Design the sheet that makes up the 46 mm stator stack of a brushless servo motor: nine coils, six rotor poles, 8000 rpm. The stack sits in a 52 mm aluminium housing bore that warms by about 70 K, and the joint must carry 3.32 N m of peak torque and the coils' heat. About the same axis turns a rotor 26.2 mm across. Each pole takes 57 turns of 0.5 mm wire over a 0.2 mm slot liner, wound in place by a needle that needs a 1.6 mm lane. All sheets must line up at one angle. The yearly need is 1.84 million.

A single ring with all nine poles keeps the bore round and has no joints in the magnetic path. It is stamped from 0.5 mm M400-50A in a progressive die, and the bonded stack is ground outside.

The outside is 52.09 mm. Aluminium grows more than steel, by 52 x 11e-6 x 70 = 0.04 mm, so 0.05 mm of interference remains when hot. The 27.2 mm bore leaves 0.5 mm of air to the rotor.

Poles are 5.1 mm wide. Their flux splits two ways in the yoke, which is 2.4 mm thick at the slots' corners, close to half a pole. The slot mouths are 2.2 mm wide and pass the needle. A groove of 1 mm radius in the outer edge lines up the sheets; it lies over a pole, where 2.8 mm of yoke still remains beneath it.

CAD program (build123d, mm):

```python
"""Servo lamination."""

from dataclasses import dataclass
from math import cos, pi, radians, sin, sqrt, tan
from build123d import *

def polar(radius, angle):
    return radius * cos(radians(angle)), radius * sin(radians(angle))


def turned(point, angle):
    (x, y), (c, s) = point, polar(1, angle)
    return x * c - y * s, x * s + y * c


def mirrored(points):
    return [(-x, y) for x, y in points]


@dataclass(frozen=True)
class Winding:
    """The poles of a stator with their slot liners, insulators and coils. Radial sizes are taken along a pole's middle."""
    poles: int
    bore: float
    shoe: float  # radius of the pole shoe's back
    yoke: float  # radius of the yoke's inside
    neck: float  # width of a pole
    paper: float  # thickness of the slot liners
    lane: float  # left free for the winding needle, from the slot's mouth to its end
    wall: float  # of the insulator
    crown: float  # height of the end turns over the insulator's bridges
    rim: float  # height of the insulator over the stack
    peg: float  # diameter of the pegs that locate the board
    board: float  # thickness of that board
    plastic: str = "PA6"
    on_yoke: float = 0  # how far the insulator's outer wall stands out over the yoke
    flange_room: float = 0.65  # between the bore and the insulator's flanges, for a bell's spigot or the potting's mandrel
    relief: tuple = ()  # width and depth of a notch in each side of that wall, for the solder feet of a socket
    potted: bool = False  # otherwise the insulator lies close in a bell

    @property
    def half(self):
        """Half the angle from pole to pole."""
        return 180 / self.poles

    @property
    def gate_angle(self):
        """From the insulator's first pole to its gate, which a close bell leaves room for only at a corner."""
        return 0 if self.potted else self.half

    def room(self, radius):
        """Half the width that a pole has to itself at this radius."""
        return radius * tan(radians(self.half))

    def reach(self, radius):
        """Half the width that a coil may take at this radius, beside the needle's lane."""
        return self.room(radius) - self.lane / 2 / cos(radians(self.half))

    @property
    def outside(self):
        return self.yoke + self.on_yoke

    @property
    def inner(self):
        """Where a coil begins, behind the insulator's flange."""
        return max(self.shoe + self.paper, self.bore / 2 + self.flange_room + self.wall)

    @property
    def outer(self):
        """Where it ends, at the insulator's outer wall."""
        return self.outside - self.wall

    @property
    def top(self):
        """Height of a coil over the stack."""
        return self.wall + self.crown

    def turn(self, stack):
        """Length of a mean turn."""
        side = self.reach((self.inner + self.outer) / 2) - self.neck / 2 - self.paper
        return 2 * (stack + 2 * self.wall + self.neck + 2 * self.paper) + pi * (side + self.crown) / 2

    @property
    def peg_hole(self):
        return self.peg + PEG_PLAY

    @property
    def peg_radius(self):
        return self.outside / cos(radians(self.half)) - self.wall / 2 - self.peg - BOARD_INSET


PEG_PLAY = 0.2  # of a peg in the board
BOARD_INSET = 0.4  # of a terminal board's edge from the insulator's outside
STATOR = 52
SERVO_SHEET = 0.5
STATOR_GROOVE = 2  # along the stator's back, over the first pole: it clocks the sheets and the stack
SHRINK = 0.09  # of the housing on the stator; 0.04 of it goes when the motor is hot
SERVO_WINDING = Winding(9, 27.2, 14.5, 22.2, 5.1, 0.2, 1.6, 0.9, 3.1, 5, 1.2, 1.6, "PPS-GF40", 0.7, flange_room=0.2, potted=True)
SLOT_MOUTH = 2.2


def outline(points, plane=Plane.XY):
    with BuildSketch(plane) as sketch:
        with BuildLine():
            Polyline(*points, close=True)
        make_face()
    return sketch.sketch


def pole_angles(w):
    return [2 * w.half * k for k in range(w.poles)]


def coil_slot(w, tip):
    """The slot to the right of the first pole; tip is half the width of a pole shoe."""
    half = [(tip, sqrt((w.bore / 2 - 1) ** 2 - tip**2)), (tip, w.shoe), (w.neck / 2, w.shoe), (w.neck / 2, w.yoke)]
    return [*half, (w.room(w.yoke), w.yoke), *(turned(p, -2 * w.half) for p in mirrored(half[::-1]))]


def servo_slots():
    w = SERVO_WINDING
    tip = w.bore / 2 * sin(radians(w.half) - SLOT_MOUTH / w.bore)
    return [[turned(p, angle) for p in coil_slot(w, tip)] for angle in pole_angles(w)]


def servo_iron():
    with BuildSketch() as sketch:
        Circle((STATOR + SHRINK) / 2)
        Circle(SERVO_WINDING.bore / 2, mode=Mode.SUBTRACT)
        add([outline(slot) for slot in servo_slots()], mode=Mode.SUBTRACT)
        with Locations((0, STATOR / 2)):
            Circle(STATOR_GROOVE / 2, mode=Mode.SUBTRACT)
    return sketch.sketch


with BuildPart() as part:
    extrude(servo_iron(), amount=SERVO_SHEET)

result = part.part
```
